The rear axle of a four-wheeled lab robot rocks about a lengthwise axis, so that all wheels stay on an uneven floor. Design the pivot on which it rocks.

- The axle is a square mild steel tube, 100 mm across with 3 mm walls. It may be bored up to 40 mm for the pivot, which stays in it for good.
- On each side hangs a plate with a flanged bronze bush of 20 mm bore. Measured from the tube's middle, each bush starts at 53.4 mm and ends at 67.4 mm.
- Both bushes must run in line.
- Movement: ±1.8°, slow and frequent.
- Hard turns on the spot press up to 3.5 kN across each bush; braking pushes 1.2 kN along the axis.
- Indoor use, 20 a year.

Two separate stubs would have to be lined up while they are welded. One bar through both tube walls keeps the journals in line by itself, so this is a single pin of S235, which welds readily to the tube.

It is turned from 25 mm bright bar, whose middle stays as bought. Each end is turned down to 19.96 mm for the bush. The shoulders lie 53 mm from the middle: 3 mm outside the tube, which leaves room for the weld, and 0.4 mm short of the bush flanges, which take the braking push.

The load acts mid-bush, 7.4 mm from the shoulder. 3.5 kN × 7.4 mm is 26 N m, and a 20 mm journal sees 33 MPa. The pin ends flush with the bushes at 67.4 mm, with 1 mm chamfers to help the hangers on.

The part in CadQuery (millimetres):

```python
"""Axle pivot."""

import cadquery as cq

AXLE_TUBE = 100
PIVOT_D = 20
PIVOT_BAR = 25
PIVOT_BUSH = (24, 30, 2)
HANGER_T = 12
PIVOT_SHOULDER = AXLE_TUBE / 2 + 3  # room for the weld
HANGER_X = PIVOT_SHOULDER + PIVOT_BUSH[2] + 0.4
FIT = 0.04

bar = cq.Workplane("XY").cylinder(2 * PIVOT_SHOULDER, PIVOT_BAR / 2)

pin = (
    cq.Workplane("XY")
    .cylinder(2 * (HANGER_X + HANGER_T), (PIVOT_D - FIT) / 2)
    .faces("|Z")
    .edges()
    .chamfer(1)
    .union(bar)
)

result = pin
```
